We need the insulating body for three copper bars that link two motor breakers. Datum, in mm: mid-length x, mid-depth y (rear positive), underside z.

The bars stand on edge, 1.5 thick (1.7 taped), 7.5 high, 77 long, with 5 wide legs at both ends. Centre x, y and underside z: front −14, −3.2, 3.3; middle 14, 0, 1.9; rear 0, 3.2, 1.2.

A lid, 1.2 thick, sits flush at z 15.6, or 13 within x ±13.7. It is welded in ultrasonically: a 0.2 bead round its rim melts into the walls. At x ±29 and ±43 its 0.9 partitions hang to z 9 and reach y 4.65, and 5.2 wide tongues reach the rear face above z 15.6. Shut the backs of its leg openings to z 18.

Stay within x ±58.5, y −7.4 to 5.6. Hands pull with 150 N under the front at x ±36. Faults push bars apart at 2.25 N/mm. 690 V; 50,000 yearly.

Three live bars 3.2 mm apart need a wall between them that also takes the fault push. I make a trough, 116.6 × 11 mm, with two 1.2 mm separators. They leave slots about 2 mm wide for 1.7 mm of taped bar, so a bar is backed along its length.

Glass-filled PA6, V-0, injection moulded, gives stiff thin walls. Everything opens up or down, with 0.5° draft on the walls, so two mould halves do. That includes the grip recesses: 20 mm long, under the front edge, with 1 mm of plastic left below the front bar.

End stops give each bar 0.15 mm each way, and crush ribs bite 0.04 mm a side into the legs to hold them upright. The front bar ends short of the right recess, so a small seat carries its right leg.

Slits in the separators and grooves in the rear wall take the lid's partitions. The rear wall rises to 17.2 mm, and to 18 behind the legs, with gaps for the tongues.

The model, in CadQuery:

```python
"""Housing."""

from math import radians, tan
import cadquery as cq

TAP_PITCH, POLE_PITCH = 72, 14
TAPS = (-TAP_PITCH / 2, TAP_PITCH / 2)
FRONT, MIDDLE, REAR = -1, 0, 1  # the slots
POLE = {FRONT: -POLE_PITCH, REAR: 0, MIDDLE: POLE_PITCH}  # L1, L2, L3
BETWEEN_FORKS = [tap + side * POLE_PITCH / 2 for tap in TAPS for side in (-1, 1)]
LENGTH, DEPTH = 116.6, 11
BLOCK_LENGTH = LENGTH - TAP_PITCH
BRIDGE_LENGTH = TAP_PITCH - BLOCK_LENGTH
BRIDGE_TOP, BLOCK_TOP, LEDGE_TOP = 13, 15.6, 17.2
LEDGE = 0.9  # thinner than the wall: the weld bead drops past it
CORNER_R, EDGE_R = 0.6, 0.4
RECESS_LENGTH = 20
RECESS_DEPTH, RECESS_HEIGHT, BROW_R = 3.3, 2.3, 1
TREAD_DEPTH, TREAD_HEIGHT = 5.5, 0.9  # the recess's inner step
WALL = 1.2
DRAFT, STEP_DRAFT = 0.5, 4  # degrees
SLOT_PITCH, SEPARATOR_TOP = 3.2, 13.5
RIDGE_HEIGHT, RIDGE_LAND = 0.9, 0.5  # the inner walls' tops are bevelled to lead the conductors in
GROOVE = 0.4
END_PLAY = 0.15  # each way along the housing
CRUSH, CRUSH_RIB, CRUSH_TOP, CRUSH_LEAD = 0.04, 0.6, 11.5, 20  # bite, half diagonal, level, degrees
HOOD_LENGTH, HOOD_SIDE_SLOPE = 36, 3
COLLAR_TOP = 18
NOTCH_PITCH, NOTCH_WIDTH, NOTCH_ANGLE = 13.2, 2.4, 70
PLAY = 0.2
FORK_WAY = 8.8
RIB_THICKNESS = 0.9
COPPER = 1.5
LEG_WIDTH = 5
SPINE = 7.5
HUMP_WALL = 1  # over a recess
FLOOR = {FRONT: RECESS_HEIGHT + HUMP_WALL, MIDDLE: TREAD_HEIGHT + HUMP_WALL, REAR: WALL}
TAPE = 0.1
RIB_TIP = {slot: floor + SPINE + TAPE + PLAY for slot, floor in FLOOR.items()}


def run(height, angle):
    return height * tan(radians(angle))


def rounded(length, depth):
    return cq.Sketch().rect(length, depth).vertices().fillet(CORNER_R)


def collars():
    """A hood from the front: notches part its three collars and lengthen the creepage path."""
    return (
        cq.Sketch()
        .push([(0, (BLOCK_TOP + COLLAR_TOP) / 2)])
        .trapezoid(HOOD_LENGTH, COLLAR_TOP - BLOCK_TOP, 90 - HOOD_SIDE_SLOPE)
        .reset()
        .push([(x, (LEDGE_TOP + COLLAR_TOP) / 2) for x in (-NOTCH_PITCH / 2, NOTCH_PITCH / 2)])
        .trapezoid(NOTCH_WIDTH, COLLAR_TOP - LEDGE_TOP, NOTCH_ANGLE, angle=180, mode="s")
        .reset()
    )


def inner_wall(top):
    # The section of a separator or an end stop
    eaves = top - RIDGE_HEIGHT
    side = [(WALL / 2, WALL), (WALL / 2 - run(eaves - WALL, DRAFT), eaves), (RIDGE_LAND / 2, top)]
    return cq.Sketch().polygon([*side, *[(-y, z) for y, z in reversed(side)], side[0]])


# The hoods' tongues reach through the ledges, so that no seam runs straight from phase to phase
ledge_gaps = (
    cq.Workplane("XY", origin=(0, 0, BLOCK_TOP))
    .pushPoints([(x, (DEPTH - WALL) / 2) for x in BETWEEN_FORKS])
    .rect(POLE_PITCH - FORK_WAY + 2 * END_PLAY, 2 * WALL)
    .extrude(COLLAR_TOP - BLOCK_TOP, taper=-STEP_DRAFT)
)

rib_offset = COPPER / 2 + CRUSH_RIB - CRUSH
pair = cq.Sketch().push([(0, -rib_offset), (0, rib_offset)]).regularPolygon(CRUSH_RIB, 4).reset()
rib_plane = cq.Workplane("XY", origin=(0, 0, CRUSH_TOP))
crush_ribs = (
    rib_plane.placeSketch(pair)
    .extrude(WALL - CRUSH_TOP)
    .union(rib_plane.placeSketch(pair).extrude(RIDGE_HEIGHT, taper=CRUSH_LEAD))
)

ledge_plane = cq.Workplane("XY", origin=(0, 0, LEDGE_TOP))
housing = ledge_plane.placeSketch(rounded(LENGTH, DEPTH)).extrude(-LEDGE_TOP, taper=DRAFT)
outside = housing.union(ledge_plane.placeSketch(rounded(LENGTH, DEPTH)).extrude(LEDGE_TOP, taper=DRAFT))

# The bridge lies lower than the blocks
housing = housing.cut(
    cq.Workplane("XZ", origin=(0, DEPTH, (LEDGE_TOP + BRIDGE_TOP) / 2))
    .placeSketch(cq.Sketch().trapezoid(BRIDGE_LENGTH, LEDGE_TOP - BRIDGE_TOP, 90 - STEP_DRAFT, angle=180))
    .extrude(2 * DEPTH)
)
# Only the rear wall rises over the blocks, as a ledge
housing = housing.cut(
    cq.Workplane("XY", origin=(0, -LEDGE, BLOCK_TOP)).rect(LENGTH, DEPTH).extrude(LEDGE_TOP - BLOCK_TOP)
)
# The front rim and the edges of the underside
housing = (
    housing.edges()
    .filter(
        lambda e: e.Center().z < EDGE_R
        or (e.Center().z > BRIDGE_TOP - EDGE_R and e.Center().y < WALL - DEPTH / 2)
    )
    .fillet(EDGE_R)
)
# The inside of the housing
housing = housing.cut(
    cq.Workplane("XY", origin=(0, 0, BLOCK_TOP))
    .placeSketch(rounded(LENGTH - 2 * WALL, DEPTH - 2 * WALL))
    .extrude(WALL - BLOCK_TOP, taper=DRAFT)
)

# The backs of the collars
for x in TAPS:
    backs = cq.Workplane("XZ", origin=(x, DEPTH / 2 - WALL, 0)).placeSketch(collars()).extrude(-2 * WALL)
    housing = housing.union(backs.intersect(outside))
housing = housing.cut(ledge_gaps)

# Two separators, on which the closure's bridge stops as it is welded
end, step = (LENGTH - WALL) / 2, BRIDGE_LENGTH / 2 + WALL + PLAY
for start, stop, top in ((-end, -step, SEPARATOR_TOP), (-step, step, BRIDGE_TOP - WALL), (step, end, SEPARATOR_TOP)):
    for y in (-SLOT_PITCH / 2, SLOT_PITCH / 2):
        housing = housing.union(
            cq.Workplane("YZ", origin=(start, y, 0)).placeSketch(inner_wall(top)).extrude(stop - start)
        )
# The closure's partitions cross them in slits and end in grooves of the rear wall
groove = DEPTH / 2 - WALL + GROOVE
housing = housing.cut(
    cq.Workplane("XY", origin=(0, 0, BLOCK_TOP))
    .pushPoints([(x, (groove - SLOT_PITCH) / 2) for x in BETWEEN_FORKS])
    .rect(RIB_THICKNESS + 2 * END_PLAY, groove + SLOT_PITCH)
    .extrude(RIB_TIP[REAR] - PLAY - BLOCK_TOP, taper=DRAFT)
)

# End stops set each conductor on its pole, and crush ribs hold its legs upright
stop_pitch = TAP_PITCH + LEG_WIDTH + 2 * END_PLAY + WALL
for slot, pole in POLE.items():
    for x in (pole - stop_pitch / 2, pole + stop_pitch / 2):
        housing = housing.union(
            cq.Workplane("XZ", origin=(x, (slot + 0.5) * SLOT_PITCH, 0))
            .placeSketch(inner_wall(SEPARATOR_TOP))
            .extrude(SLOT_PITCH)
        )
    for tap in TAPS:
        housing = housing.union(crush_ribs.translate((tap + pole, slot * SLOT_PITCH, 0)))

# The middle and front spines pass over the recesses; a seat bears the front one's right leg
housing = housing.union(
    cq.Workplane("XY", origin=(0, 0, WALL)).rect(LENGTH - WALL, SLOT_PITCH).extrude(FLOOR[MIDDLE] - WALL)
)
housing = housing.union(
    cq.Workplane("XY", origin=(0, 0, WALL))
    .pushPoints([(x, FRONT * SLOT_PITCH) for x in TAPS])
    .rect(RECESS_LENGTH + 2 * HUMP_WALL, SLOT_PITCH)
    .pushPoints([(TAPS[1] + POLE[FRONT], FRONT * SLOT_PITCH)])
    .rect(WALL, SLOT_PITCH)
    .extrude(FLOOR[FRONT] - WALL, taper=STEP_DRAFT)
)

# Stepped grip recesses
for depth, height in ((RECESS_DEPTH, RECESS_HEIGHT), (TREAD_DEPTH, TREAD_HEIGHT)):
    for x in TAPS:
        housing = housing.cut(
            cq.Workplane("XY", origin=(x, -DEPTH / 2, 0))
            .placeSketch(rounded(RECESS_LENGTH, 2 * depth))
            .extrude(height, taper=STEP_DRAFT)
        )
# Their brows
housing = (
    housing.edges()
    .filter(lambda e: abs(e.Center().z - RECESS_HEIGHT) < PLAY and e.Center().y < EDGE_R - DEPTH / 2)
    .fillet(BROW_R)
)

result = housing
```
